Ten steel plates split and cool the arc in each pole of a circuit breaker. They need a side wall at each edge to hold them apart as one stack, which is then dropped into the case.

- Plates: 13 mm long, 10 mm wide, 0.8 mm thick, at 1.6 mm pitch.
- Each plate has two tabs on each side, 2 mm wide and 0.8 mm long. Their centres are 4 and 10 mm from the plate's front edge.
- Room in the case for each wall: 13.2 mm along the plates, 16.9 mm high, and 0.9 mm outward from the plates' edges.
- The stack must hold together while it is handled, without other parts.
- The arc burns between the plates, right beside the wall, at about 25 V a gap and 275 V over the stack. The wall must not join the plates electrically or melt across the gaps.
- Two walls a pole, four poles, 500,000 breakers: 4,000,000 a year. Cost matters a great deal.

The wall touches all ten plates and faces the arc, so it has to insulate and must not melt. Vulcanised fibre does both: it chars instead of melting, and the gas it gives off helps to cool the arc.

It is a flat blank, 13 x 16.8 mm, punched from 0.8 mm sheet. That thickness matches the length of the tabs, so they end flush with the outer face, and 0.1 mm is left to the case.

Twenty slots in two columns take the tabs. Each is 0.8 mm high, like the plate, and 1.94 mm wide for a 2 mm tab. The 0.06 mm squeeze holds the stack together without glue or staking. At 1.6 mm pitch, 0.8 mm of fibre remains between slots, and the same above the top slot and below the bottom one. No slot or web is narrower than the sheet is thick, which keeps the punches sturdy.

The blank has no left or right hand, so one tool makes both walls.

CAD program (FreeCAD, mm):

```python
"""Chute cheek."""

import FreeCAD as App
import Part
from FreeCAD import Vector

PLATES = 10
PLATE_PITCH = 1.6
PLATE_T = 0.8
PLATE_L = 13
TABS, TAB_W, CHUTE_T, CHUTE_H = (4, 10), 2, 0.8, 16.8

cheek = Part.makeBox(PLATE_L, CHUTE_H, CHUTE_T, Vector(0, -CHUTE_H / 2, -CHUTE_T / 2))

slot_w = TAB_W - 0.06
slots = []
for x in TABS:
    for i in range(PLATES):
        y = (i - (PLATES - 1) / 2) * PLATE_PITCH
        corner = Vector(x - slot_w / 2, y - PLATE_T / 2, -CHUTE_T)
        slots.append(Part.makeBox(slot_w, PLATE_T, 2 * CHUTE_T, corner))

cheek = cheek.cut(Part.makeCompound(slots))

result = cheek
Part.show(result)
```
